Needed: the piece that holds a helicopter's tail gearbox on the end of its boom and carries the gearbox's input shaft. 12 a year.

Measured forward from the gearbox's front face:
- Gearbox: 54 mm bore, four M4 threads on a 65 mm circle at 45°.
- Boom: tube of 76 mm bore, ending at 1 mm. Four M5 screws come in radially at 10 mm, at 0, 90, 180 and 270°.
- Shaft: 15 mm, with seats for two 6002 bearings (32 × 9) at −4 to 5 and 35 to 44. It turns at 3200 rpm.
- A coupling starts at 48.
- A 15 × 26 × 7 lip seal must keep the oil in the gearbox.
- Loads: 174 N sideways from the tail rotor, and up to 18 N m of drive torque in gusts.
- The gearbox must come off the boom with hand tools.

One piece can be boom plug, bearing housing and seal carrier, which keeps shaft and boom in line without adjustment. I turn it from 6061 bar and anodise it black.

The plug is 75.7 mm across, 0.15 mm clear of the drawn tube all round, and 24 mm long. That is deep enough for the radial M5 threads at 10 mm. They lie between the four M4 screws, which pass lengthwise through the plug at 45°. 18 N m at 38 mm radius puts only 120 N on each M5.

Ahead of the plug the body narrows to 42 mm. This leaves room inside the tube for the M4 heads and a 5 mm wall round the front bearing. The bearings are 39 mm apart between centres, so the overhung gear can't tilt the shaft much.

The seal sits between them, next to the rear bearing. That one is a sealed bearing standing in the gear oil, and the front one stays dry. A grooved spigot takes an O-ring in the gearbox's bore.

The part in OpenSCAD (millimetres):

```openscad
// Tail input quill. z runs forward from the case's face; it also plugs the boom.

$fn = 96;

SEAT = 0.01;                  // interference of a bearing's ring: k5 on the shaft, K7 in the housing
PRESS = 0.04;                 // interference of a press fit
RUN = 0.05;                   // play of a pilot or running fit, off the shaft
SEAL_GROOVE = [3, 1.5];       // width and depth for a 2 mm O-ring
EASE = 0.5;                   // lead-in chamfer
CLEAR_4 = 4.5;
BOOM_D = 80;
BOOM_WALL = 2;
BOOM_PLUG = BOOM_D - 2 * BOOM_WALL - 0.3;    // what slides in the drawn tube
TAIL_Y = 2305;
TAIL_CASE = 36;
TAIL_IN_PCD = 65;
TAIL_IN_BORE = 54;
BOOM_SCREW_Y = 2259;
eps = 0.01;

function side(start, steps) = [
    for (k = [0 : len(steps) - 1])
        for (z = [k == 0 ? start : steps[k - 1][1], steps[k][1]])
            [steps[k][0] / 2, z]
];

function reversed(list) = [for (k = [len(list) - 1 : -1 : 0]) list[k]];

// Half of a turned section from z = start. outside and inside are steps [diameter, up to z]. Outer corners get a lead-in.
module half_section(start, outside, inside, ease = EASE) {
    loop = concat(side(start, outside), reversed(side(start, inside)));
    n = len(loop);
    polygon([
        for (k = [0 : n - 1])
            let (
                p = loop[k],
                a = loop[(k + n - 1) % n] - p,
                b = loop[(k + 1) % n] - p,
                size = min(ease, 0.4 * norm(a), 0.4 * norm(b))
            )
            each (cross(b, a) > 0
                ? [p + a / norm(a) * size, p + b / norm(b) * size]
                : [p])
    ]);
}

// Steps for half_section, up to a flange at z = 0.
function sealed_spigot(d, groove_from) = [
    [d - RUN, groove_from],
    [d - 2 * SEAL_GROOVE[1], groove_from + SEAL_GROOVE[0]],
    [d - RUN, 0]
];

difference() {
    rotate_extrude()
        half_section(
            -7,
            concat(sealed_spigot(TAIL_IN_BORE, -5), [[BOOM_PLUG, 24], [42, 44]]),
            [[32 - SEAT, 5], [26 - PRESS, 13], [22, 34], [27, 35], [32 - SEAT, 44]]
        );

    // Screws into the case
    for (angle = [45 : 90 : 315])
        rotate([0, 0, angle])
            translate([TAIL_IN_PCD / 2, 0, -eps])
                cylinder(d = CLEAR_4, h = 24 + 2 * eps);

    // Radial holes for the boom's screws
    for (angle = [0 : 90 : 270])
        rotate([0, 0, angle])
            translate([BOOM_D / 2 - BOOM_WALL, 0, TAIL_Y - TAIL_CASE - BOOM_SCREW_Y])
                rotate([0, -90, 0])
                    cylinder(d = 5, h = 14);
}
```
